The steel lever of a guitar's selector needs a fingertip-sized end. The lever is a flat blade, 4 × 1.2 mm, with small barbs 4.4 mm wide near its end. It pivots 31.5 mm below that end and swings 28 degrees to each side. The panel that it comes through is flat, and its face lies 19.6 mm from the pivot. The tip must not touch the panel at either end of the swing.

Players flick it with a finger, in the dark and in a hurry, thousands of times. It must not work loose or turn on the blade, and it should go on without tools or glue. Sweat and ordinary room temperatures apply. We need 20,000 a year.

The barbs call for a material that gives a little and then grips, and the volume for a moulding: ABS, in one shot. The tip is 12 mm long and 6.5 mm in diameter, with a half-round end that is kind to a finger.

The socket is 7 mm deep and 3.96 × 1.16 mm, 0.04 mm tight on the blade. Its flat shape stops the tip from turning, and both rows of barbs bite inside it. At the foot about 0.9 mm of wall remains outside the socket's corners.

The grip could not be much longer. The foot sits 24.5 mm from the pivot; at 28 degrees that is 21.6 mm of height, less 1.4 mm for the foot's low edge. It clears the panel by 0.6 mm. The body narrows from 6.5 mm at the shoulder to 5.9 mm at the foot, so the mould parts at the shoulder and the outside draws freely from both halves. The socket has no draft, to keep its grip even: its core must be polished lengthwise, and a sleeve round it must push the tip off by the foot.

The part in FreeCAD (millimetres):

```python
"""Switch tip. z = 0 is its foot, 24.5 mm from the lever's pivot; z runs toward the round end."""

import FreeCAD as App
import Part
from FreeCAD import Vector

BLADE = (4, 1.2)
TIP_D, TIP_L, TIP_GRIP = 6.5, 12, 7

shoulder = TIP_L - TIP_D / 2

body = Part.makeCone(TIP_D / 2 - 0.3, TIP_D / 2, shoulder)
round_end = Part.makeSphere(
    TIP_D / 2, Vector(0, 0, shoulder), Vector(0, 0, 1), 0, 90, 360
)
tip = body.fuse(round_end)

slot_w, slot_t = BLADE[0] - 0.04, BLADE[1] - 0.04
blade_slot = Part.makeBox(
    slot_w, slot_t, TIP_GRIP, Vector(-slot_w / 2, -slot_t / 2, 0)
)

result = tip.cut(blade_slot).removeSplitter()
Part.show(result)
```
